- Shoe between a pump piston and the tilted steel plate that drives it. It slides at about 8 m/s in mineral oil.
- Measured from the centre of the piston's ball, the plate's face is 15 mm away.
- Ball: hardened steel, 17.96 mm, on a 13 mm neck. It tilts 17° and must stay in the shoe when the piston is pulled back.
- A 3 mm hole in the ball brings oil at cylinder pressure, up to 350 bar.
- Load: 17.2 kN along the piston, so 17.2 / cos 17° = 18.0 kN square to the plate.
- A retainer plate holds the shoe down with about 180 N. Its underside runs 5.5 mm above the plate, and the shoe passes through a 26.6 mm hole in it, wandering 1.2 mm from the centre.
- The nine shoes run at least 35.6 mm apart, centre to centre.
- Nine per pump make 18,000 a year.

At 18 kN and 8 m/s a plain shoe would burn, so oil pressure has to carry nearly all the load. The foot is 32.5 mm across, which leaves 3 mm to the next one, with an 18 mm pocket under it. The film carries 35 MPa × π × (16.25² − 9²) / (2 ln(16.25/9)) = 17.0 kN. The last 1.0 kN stays on the land and keeps the shoe from floating off.

Oil reaches the pocket through a 7 mm well under the ball and a 1.5 mm hole.

I turn the shoe from phosphor bronze. It runs well on steel, and its rim can be swaged over the ball. The rim reaches 3.5 mm past the centre, closes to 16.6 mm and is 1.3 mm thick at its edge.

The foot is 5.5 mm thick, to meet the retainer. Above it the body is 21.5 mm across. That gives 2.55 mm of play all round in the retainer's hole, against a wander of 1.2 mm.

CAD program (FreeCAD, mm):

```python
"""Slipper. The rim is closed over the piston's ball; before that it stands straight."""

import FreeCAD as App
import Part
from FreeCAD import Vector

BALL_R = 9
OIL_HOLE = 3
SLIPPER_H, SLIPPER_D, SLIPPER_T, SOCKET_D, SOCKET_RIM = 15, 32.5, 5.5, 21.5, 3.5
OPEN_RIM_R, SWAGED_RIM_R = 10, 9.6
OIL_POCKET_D, OIL_POCKET_DEPTH, WELL_D, WELL_DEPTH = 18, 0.6, 7, 9.5
SHOULDER_Z = SLIPPER_T - SLIPPER_H
SLIPPER_FOOT = [(SLIPPER_D / 2, -SLIPPER_H), (SLIPPER_D / 2, SHOULDER_Z), (SOCKET_D / 2, SHOULDER_Z), (SOCKET_D / 2, 0)]


def turned(outline):
    """Solid of revolution about z under an outline."""
    points = [(0, outline[0][1]), *outline, (0, outline[-1][1]), (0, outline[0][1])]
    profile = Part.Face(Part.makePolygon([Vector(r, 0, z) for r, z in points]))
    return profile.revolve(Vector(0, 0, 0), Vector(0, 0, 1), 360)


swaged = True

part = turned([*SLIPPER_FOOT, (SWAGED_RIM_R if swaged else OPEN_RIM_R, SOCKET_RIM)])
part = part.cut(Part.makeSphere(BALL_R))
if not swaged:
    part = part.cut(Part.makeCylinder(BALL_R, SOCKET_RIM))
part = part.cut(Part.makeCylinder(WELL_D / 2, WELL_DEPTH, Vector(0, 0, -WELL_DEPTH)))
part = part.cut(Part.makeCylinder(OIL_POCKET_D / 2, OIL_POCKET_DEPTH, Vector(0, 0, -SLIPPER_H)))
part = part.cut(Part.makeCylinder(OIL_HOLE / 4, SLIPPER_H + 1, Vector(0, 0, -SLIPPER_H - 1)))

result = part.removeSplitter()
Part.show(result)
```
